Spray that gets into a drone's hollow arm must not run on into the electronics bay, yet six motor leads have to pass: four round ones of 3.5 mm and two twisted pairs, 2.2 mm across, in two like groups, one on each side of the bore. The bore is 36 mm; along the arm there are 8.5 mm between a key screw's tip and an upright 4 mm bolt through the middle, and the leads run on past that bolt. Plugs are fitted after the leads are threaded, nothing moves in service, and 4,800 a year are wanted.

A flat disc of EPDM, 4 mm thick, fits between screw and bolt with room to spare, and can be cut on a steel-rule die with all its holes in one stroke. No mould is needed.

The disc is 36.6 mm across, so the 36 mm bore squeezes it by 0.3 mm a side, and it holds by friction. Each hole is 0.2 mm smaller than its lead: 3.3 and 2.0 mm. That seals the round leads but not the twisted pairs: two wires of 1.1 mm fill only half of a 2.2 mm circle, and water can creep along the grooves between them. So neutral-cure silicone is worked in between the wires of each pair, over some 10 mm, and the bung is slid on to it while it is wet. The leads are then left alone for a day while it cures.

The holes lie on a radius of 10.5 mm, three to each side, 35° apart. That keeps the leads nearly 5 mm clear of the bolt and leaves more than 3.5 mm of rubber between neighbouring holes, so that the die's cuts do not tear into each other.

CAD program (CadQuery, mm):

```python
"""Arm bung. Shuts the arm's bore towards the bay. It lies between the key screw and the inner cross bolt.
Drawn lying flat: z runs along the arm, x is upright in the arm, and the two groups of holes lie to either side in y."""

from math import cos, radians, sin
import cadquery as cq

TUBE_WALL = 2
MAIN_D = 40
FEED_D = 3.5
SIGNAL_D = 2.2  # a twisted pair; neutral-cure silicone, worked in between its wires, fills their grooves in the bung
LEAD_GRIP, BUNG_T, BUNG_GRIP = 0.2, 4, 0.6  # rubber bungs shut the bores and anchor the leads
ARM_BUNG_D = MAIN_D - 2 * TUBE_WALL + BUNG_GRIP
ARM_BUNG_HOLES_R = 10.5
ARM_FAN = 35


def polar(radius, angle, origin=(0, 0)):
    return origin[0] + radius * cos(radians(angle)), origin[1] + radius * sin(radians(angle))


MOTOR_LEADS = ((FEED_D, 1), (SIGNAL_D, 0), (FEED_D, -1))  # diameter, and whether it runs above or below the signal pair
ARM_BUNG_HOLES = [(d - LEAD_GRIP, polar(ARM_BUNG_HOLES_R, side + level * ARM_FAN)) for d, level in MOTOR_LEADS for side in (90, -90)]

disc = cq.Workplane("XY").circle(ARM_BUNG_D / 2)
for d, place in ARM_BUNG_HOLES:
    disc = disc.pushPoints([place]).circle(d / 2)

result = disc.extrude(BUNG_T)
```
